One small motor drives both axles of a trolley, one on each side of it, at the motor's own speed. All three shafts should use the same gear. That makes six per machine, 3,600 a year.

- Distance from the motor's shaft to each axle: 24 mm.
- Motor shaft: 4 mm, with a flat 1.5 mm from its centre. The gear must sit tight here; a push-on retainer backs it up.
- Axles: 3.9 mm, with a flat 1.45 mm from the centre. The gear slides on by hand.
- On the axles it fills the space between a wheel's face and a bush flange 9.5 mm across, 7.25 mm apart. The wheel's side must be flat.
- A plate lies 17 mm below the axles.
- Speed 90 rpm. The motor is rated at 0.25 N m and can give 0.33 N m at its driver's current limit, though the wheels normally slip first, at about 0.02 N m.
- Centre distances vary with sheet-metal tolerances.
- Quiet, no grease.

Equal speeds at 24 mm centres mean equal gears with a 24 mm pitch circle. Module 0.8 with 30 teeth gives that, with teeth coarse enough for folded sheet metal. I thin them for 0.25 mm of backlash, so a slightly short centre distance doesn't bind. The outside is 25.6 mm across, clear of the plate.

At 3,600 a year they are moulded in acetal. The plain kind wears and squeaks when it runs dry against itself, so the grade must be one with PTFE in it. If one mesh took the motor's full 0.33 N m, the tooth force would be 0.33 / 0.012 = 27.5 N. At the tip of a thinned tooth, 1.8 mm above a root 1.36 mm thick, that is at most 6 x 27.5 x 1.8 / (4.5 x 1.36²) = 36 MPa, which this acetal stands: it yields at about 50 MPa.

The flat in the bore is weaker. On a jammed axle, half of it, 1.3 x 4.5 mm, would take the whole torque: 330 / (4.5 x 1.3² / 2) = 87 MPa. It would round off. The motor's gear passes on the same torque through the same flat, and its press fit slackens with time, so after a jam both gears must be replaced. When the wheels slip first, the flat bears only about 5 MPa.

One side is flat, for the wheel. The other is cored to a 2.2 mm web so that it cools evenly, and has a 2.5 mm hub. Together they are 7 mm long and fill the gap to the bush with 0.25 mm to spare. The D-shaped bore is 3.92 mm: it slides on an axle and presses on the motor's shaft. Inside the hub the bore is wider, so only the toothed part grips.

The part in CadQuery (millimetres):

```python
"""Trolley gear."""

import math
import cadquery as cq

AXLE_D = 4
FLAT_DEEP = 0.5
MODULE, TEETH, GEAR_W, GEAR_HUB, BACKLASH, HUB_PRESS = 0.8, 30, 4.5, 2.5, 0.25, 0.08


def polar(radius, degrees):
    return (radius * math.cos(math.radians(degrees)), radius * math.sin(math.radians(degrees)))


def turned(corners):
    """Half a section, as radius and height, revolved about z."""
    return cq.Workplane("XZ").polyline(corners).close().revolve(360, (0, 0, 0), (0, 1, 0))


def d_bore(d):
    """The section of a bore that takes a shaft with one flat, which looks to +x."""
    flat = d / 2 - FLAT_DEEP
    half = math.sqrt((d / 2) ** 2 - flat**2)
    return cq.Workplane("XY").moveTo(flat, -half).threePointArc((-d / 2, 0), (flat, half)).close()


def gear_outline():
    """Involute teeth of 20 degrees; one tooth points along +x."""
    pitch, pressure = MODULE * TEETH / 2, math.radians(20)
    base, tip, root = pitch * math.cos(pressure), pitch + MODULE, pitch - 1.25 * MODULE

    def half_tooth(radius):
        roll = math.acos(min(base / radius, 1))
        return math.degrees((math.pi * MODULE - BACKLASH) / (4 * pitch) + math.tan(pressure) - pressure - math.tan(roll) + roll)

    radii, gear = (root, pitch, tip), cq.Workplane("XY")
    for k in range(TEETH):
        angle = 360 * k / TEETH
        rise, fall = ([polar(r, angle + s * half_tooth(r)) for r in radii] for s in (-1, 1))
        gear = gear.lineTo(*rise[0]) if k else gear.moveTo(*rise[0])
        gear = gear.threePointArc(rise[1], rise[2]).lineTo(*fall[2]).threePointArc(fall[1], fall[0])
    return gear.close()


bore = AXLE_D
hub = GEAR_HUB

boss, rim = bore / 2 + 2, MODULE * TEETH / 2 - 3.2
result = (
    gear_outline()
    .extrude(GEAR_W)
    .cut(turned([(boss, 2.2), (rim - 0.1, 2.2), (rim, GEAR_W), (boss - 0.1, GEAR_W)]))
    .union(turned([(bore / 2 + 0.1, GEAR_W), (boss - 0.1, GEAR_W), (boss - 0.2, GEAR_W + hub), (bore / 2 + 0.15, GEAR_W + hub)]))
    .cut(d_bore(bore - HUB_PRESS).extrude(GEAR_W))
)
```
